- Job: join a drone's leg to the middle of its skid.
- Both are carbon tubes, 16 mm outside (+0/-0.05) and 14 mm inside, and stand square to each other. Datum: the skid's axis.
- The skid passes right through. It has a 3.2 mm hole in its upper wall, in line with the leg.
- The leg's end comes to 12.5 mm above the datum. A 2.7 mm hole crosses the leg 23 mm above the datum, square to the skid; an M2.5 bolt, 22 mm long, and a lock nut 3.5 mm high go there.
- The ground is 14 mm below the datum, and the part must stay off it.
- Loads: 168 N up from the ground, 20 degrees off the leg's line, and 15 N m when the machine lands on one end of the skid.
- The tubes' thin walls must not be crushed: more than 0.15 N m on the bolt or a set screw, above its running torque, dents them.
- Wet grass and grit. The yearly need is 600.

Landing on one skid end levers the leg against its seat and tries to open it. A slit clamp is weak in just that direction, so both seats are closed rings, bored in a solid block of 6061-T6 before the outside is milled.

The leg's seat is 16.02 mm, a push fit 17.5 mm deep, with a wall of about 1.5 mm. The skid's is 16.05 mm. Its ring is 19.4 mm across and stays 4.3 mm off the ground.

Flats 8.8 mm from the leg's axis seat the bolt's head and nut. Between the two seats is 4.5 mm of metal with an M3 thread. A set screw there, reached through the leg's seat, pegs the skid through its hole and presses it down on the ring.

Over the full leg ring, 15 N m gives only 45 MPa. The edge of the bolt hole may reach 270 MPa, close to yield, and has to be tested.

The part in build123d (millimetres):

```python
"""Skid tee. Both seats are closed rings, which bear a landing on one end of the skid. A cross bolt holds the leg, and a set screw the skid."""

from build123d import *

SEAT_D = 16.05  # the skid's seat, for 16 mm tube
LEAD_IN = 0.4
M25_CLEAR = 2.7
M3 = 3
COLLAR_D = 19  # outside of the leg's ring
BOLT_SEAT = 8.8  # centre line to the flats under the cross bolts: two pitches stand out of each lock nut
BOLT_FLAT_L = 6
LEG_START = 12.5
TEE_TOP, TEE_RING_D, TEE_W, TEE_BOLT_Z = 30, 19.4, 19.4, 23
TEE_SEAT_D = 16.02  # the leg's seat: a push fit, so that the cross bolt springs its wall onto the tube
LOW = (Align.CENTER, Align.CENTER, Align.MIN)
HIGH = (Align.CENTER, Align.CENTER, Align.MAX)


def seat(depth, way_d, way_depth, d=SEAT_D):
    """Cutter for a tube seat with its lead-in and the smaller way behind it; the mouth is at z = 0, the seat above."""
    r = d / 2
    with BuildPart(mode=Mode.PRIVATE) as tool:
        with BuildSketch(Plane.XZ):
            way = [(way_d / 2, depth), (way_d / 2, way_depth), (0, way_depth)] if way_d else [(0, depth)]
            Polygon((0, 0), (r + LEAD_IN, 0), (r, LEAD_IN), (r, depth), *way, align=None)
        revolve(axis=Axis.Z)
    return tool.part


with BuildPart() as tee:
    Cylinder(COLLAR_D / 2, TEE_TOP, align=LOW)
    Cylinder(TEE_RING_D / 2, TEE_W, rotation=(0, 90, 0))
    with Locations(Plane.YZ.offset(-TEE_W / 2)):
        add(seat(TEE_W, 0, 0), mode=Mode.SUBTRACT)
    with Locations(Plane((0, 0, TEE_TOP), z_dir=(0, 0, -1))):
        add(seat(TEE_TOP - LEG_START, 0, 0, TEE_SEAT_D), mode=Mode.SUBTRACT)
    with Locations((0, 0, LEG_START)):
        Cylinder(M3 / 2, LEG_START, align=HIGH, mode=Mode.SUBTRACT)
    for side in (1, -1):
        with Locations(Plane((0, side * BOLT_SEAT, TEE_BOLT_Z), z_dir=(0, side, 0))):
            Cylinder(BOLT_FLAT_L / 2, 1, align=LOW, mode=Mode.SUBTRACT)
            Cylinder(M25_CLEAR / 2, BOLT_SEAT, align=HIGH, mode=Mode.SUBTRACT)

result = tee.part
```
